- Twenty-five silicon wafers, 300 mm across and 0.775 mm thick, travel in a closed box. This part sits inside the door and presses each one back into rear seats, so that none rattles.
- Force: 2 to 5 N a wafer, held for weeks, touching only within 3 mm of the edge.
- Datum: centre of the door's front face; depths run into the box.
- Seated wafers: axis 168.5 mm deep, pitch 10 mm, the thirteenth level with the datum. Before the door closes, each lies 2.1 mm lower and 2.5 mm further forward.
- Door floor: 6.5 mm deep within 8 mm of the upright centreline, then sloping to 20.5 mm deep at 40 mm.
- End walls 128.4 mm above and below centre, each with an opening 13 mm wide, 21.5 to 25.2 mm deep.
- The door may bow outward by 0.9 mm.
- -20 to 60 °C, washed at 60 °C; 60,000 a year.

Each wafer gets its own pair of spring fingers, 8.8 mm wide at 10 mm pitch, on a common spine. They are set 4.5 mm into the wafer's place, so a door bowed by 0.9 mm costs only 0.9 / 4.5 = 20 % of the force. The force itself is to be tested.

At the 5 N limit a finger carries 2.5 N on a 28 mm lever. Its root, 1.5 mm thick, sees about 2.5 x 28 / 3.3 = 21 MPa for weeks. Polycarbonate would relax under that, so the part is injection moulded in PEEK.

The seats are 90 degree Vs, which touch only the wafer's edge. They open 3.9 mm each way and so catch a wafer lying 2.1 mm low. They lean 26 degrees when free; bending turns them towards the 13 degrees of the wafer's edge there. In a shock the fingers meet the door's floor after less than 3 mm more.

The wafers press the spine onto the floor, so a snap hook at each end only has to keep it in the open door.

The model, in build123d:

```python
"""Front retainer."""

from functools import cache
from math import hypot, radians, sqrt, tan
from build123d import *

FACE = -166
WAFER_R, WAFER_T, SLOTS, PITCH = 150, 0.775, 25, 10
SHIFT = 2.5
PLAY = 0.2
DRAFT = 1
COVER_T = 3
TRAY_T = 2.5
HOOK_W = 12
KEEL_Z = COVER_T + 1
BAY_Z = KEEL_Z + TRAY_T
BAY_Y = 128.4
CLASP_Z = 25
SPINE_T, SPRING_T, SPRING_W, SEAT_X, SEAT_L, SEAT_LEAN, PRELOAD = 1.6, (1.8, 1.3), 8.8, 34, 6, 26, 4.5


def slope(angle):
    return tan(radians(angle))


def pair(shape):
    return [shape, shape.mirror(Plane.YZ)]


def box(x0, x1, y0, y1, z0, z1):
    return Solid.make_box(x1 - x0, y1 - y0, z1 - z0, Plane((x0, y0, z0)))


def outline(points, inset=0):
    """A polygon; a third number in a point rounds that corner."""
    area = sum(a[0] * b[1] - a[1] * b[0] for a, b in zip(points, [*points[1:], points[0]]))
    with BuildSketch() as sketch:
        Polygon(*(p[:2] for p in points[:: 1 if area > 0 else -1]))  # anticlockwise
        for x, y, *radius in points:
            if radius:
                fillet(sketch.vertices().sort_by_distance((x, y))[0], *radius)
        if inset:
            offset(amount=-inset, kind=Kind.INTERSECTION)
    return sketch.sketch


def prism(shape, start, end, taper=0, plane=Plane.XY):
    """A sketch or a list of points, extruded along the plane's normal and narrowing toward end."""
    with BuildPart() as body:
        with BuildSketch():
            add(outline(shape) if isinstance(shape, list) else shape)
        extrude(amount=abs(end - start), taper=taper)
    return plane.offset(start).location * (body.part if end > start else body.part.mirror(Plane.XY))


def rectangle(x0, x1, y0, y1):
    return [(x0, y0), (x1, y0), (x1, y1), (x0, y1)]


def spring_line():
    """The underside of a free retainer finger, from the spine to the end of its seat."""
    edge = SHIFT - FACE - sqrt(WAFER_R**2 - SEAT_X**2)
    middle = edge - WAFER_T / 2 + PRELOAD - SPRING_T[1]
    return [(HOOK_W / 2 - 1, BAY_Z), *((SEAT_X + along, middle + along * slope(SEAT_LEAN)) for along in (-SEAT_L / 2, SEAT_L / 2))]


@cache
def finger():
    """A spring finger with a 90 degree V seat."""
    (x0, z0), (x1, z1), (x2, z2) = spring_line()
    half, root = SPRING_W / 2, z1 + SPRING_T[1]
    mouth = half - 0.5
    with BuildPart() as spring:
        add(prism([(x0, z0), (x1, z1), (x1, root), (x0, z0 + SPRING_T[0])], -half, half, plane=Plane.XZ))
        with BuildSketch(Plane.YZ.offset(x1)):
            Polygon((-half, z1), (half, z1), (half - 0.1, root + mouth), (mouth, root + mouth), (0, root), (-mouth, root + mouth), (0.1 - half, root + mouth))
        extrude(amount=hypot(x2 - x1, z2 - z1), dir=(x2 - x1, 0, z2 - z1))
    return spring.part


@cache
def make_retainer():
    """25 pairs of fingers on a ribbed spine, drawn free."""
    end = BAY_Y - PLAY
    with BuildPart() as retainer:
        add(box(-HOOK_W / 2, HOOK_W / 2, 0.5 - end, end - 0.5, BAY_Z, BAY_Z + SPINE_T))
        add(prism(rectangle(-SPINE_T / 2, SPINE_T / 2, -BAY_Y + 5, BAY_Y - 5), BAY_Z + SPINE_T, BAY_Z + 5, DRAFT))
        with GridLocations(0, PITCH, 1, SLOTS):
            add(pair(finger()))
        clasp = [(end - SPINE_T, BAY_Z), (end + 0.1, BAY_Z), (end + 0.3, CLASP_Z - 3), (end + 1.2, CLASP_Z - 0.6), (end + 1.2, CLASP_Z), (end - 1.2, CLASP_Z)]
        with PolarLocations(0, 2):
            add(prism(clasp, -HOOK_W / 2, HOOK_W / 2, plane=Plane.YZ))
    return retainer.part


result = make_retainer()
```
